- Job: floor plate of a panel loader's base. It closes the base frame and ties it to the stack's bearers.
- Datum: the frame's front left corner, x to the right, y to the back. The frame measures 2,400 x 1,800 mm.
- Below: 100 mm wide tubes with centres at y = 50 and 1,500 and, between them, at x = 50, 150, 435, 1,305, 1,405, 2,125 and 2,350. A 50 mm wide tube runs along the rear edge.
- Through it: two columns, 200 mm square with 16 mm corner radii, centred at (100, 1,650) and (1,355, 1,650). They already stand when this part is fitted, still without their head plates.
- Above: three 100 mm wide bearers at x = 435, 1,205 and 2,125, from the front edge to y = 1,570. They span between the tubes and carry the stack themselves. Also welded onto it: two post sockets, 100 mm square, centred at (335, 1,520) and (2,225, 1,520), and in front of each column two upright gussets, from y = 1,460 to the column.
- Load: a person stepping anywhere, 1 kN.
- Indoors, wood dust. 60 a year.

The bearers carry the stack, and the sockets and gussets stand over the tube at y = 1,500, the sockets but for their rear 20 mm. So between the tubes this plate only has to take a foot, and it holds the frame square. One S235 sheet of 2,400 x 1,800 x 5 mm, laser cut, covers the frame to its edges and is welded to it.

The widest bay between cross tubes is 770 mm. Taking a strip as wide as that, clamped at its ends, 1 kN gives 1,000 x 770 / 8 / 3,208 mm³, or 30 MPa.

The sheet is lowered over the standing columns, so both openings need a gap that lets it pass and can still be welded. A gap of 0.5 mm a side would be too little: a cold-formed 200 mm tube may measure 201.6 mm (EN 10219-2), 0.6 mm more than such an opening. So the gap is 2 mm a side, with a hole of 204 x 204 mm and a notch 202 mm deep and 204 mm wide. Beside a tube of 201.6 mm that leaves 1.2 mm a side for columns that stand slightly off, and a weld still bridges it. The openings' corners have the columns' 16 mm radius.

The right column gets a closed hole. The left column's outer face is flush with the frame's edge, so its opening is a notch, open to the left; a closed hole would have no material there. Behind both openings a strip of 48 mm remains, which lies on the rear tube.

CAD program (build123d, mm):

```python
"""Deck. The origin is the middle of its underside, 1200 to the right of the frame's front left corner and 900 behind it."""

from build123d import *

CUT = Mode.SUBTRACT


def span(size, middle=0):
    return middle - size / 2, middle + size / 2


BASE_L = 2400
BASE_W = 1800
DECK_T = 5
COLUMN, COLUMN_WALL, COLUMN_X, BEAM_Y = 200, 8, (100, 1355), 1650
COLUMN_GAP = 2  # a side; a 200 tube may measure 201.6


def patch(x, y, radius=0, mode=Mode.ADD):
    with Locations((sum(x) / 2, sum(y) / 2)):
        if radius:
            RectangleRounded(x[1] - x[0], y[1] - y[0], radius, mode=mode)
        else:
            Rectangle(x[1] - x[0], y[1] - y[0], mode=mode)


(_, notch), hole = (span(COLUMN + 2 * COLUMN_GAP, x - BASE_L / 2) for x in COLUMN_X)
with BuildPart() as piece:
    with BuildSketch():
        RectangleRounded(BASE_L, BASE_W, 3)
        for x in ((-BASE_L, notch), hole):
            patch(x, span(COLUMN + 2 * COLUMN_GAP, BEAM_Y - BASE_W / 2), 2 * COLUMN_WALL, CUT)
    extrude(amount=DECK_T)

result = piece.part
```
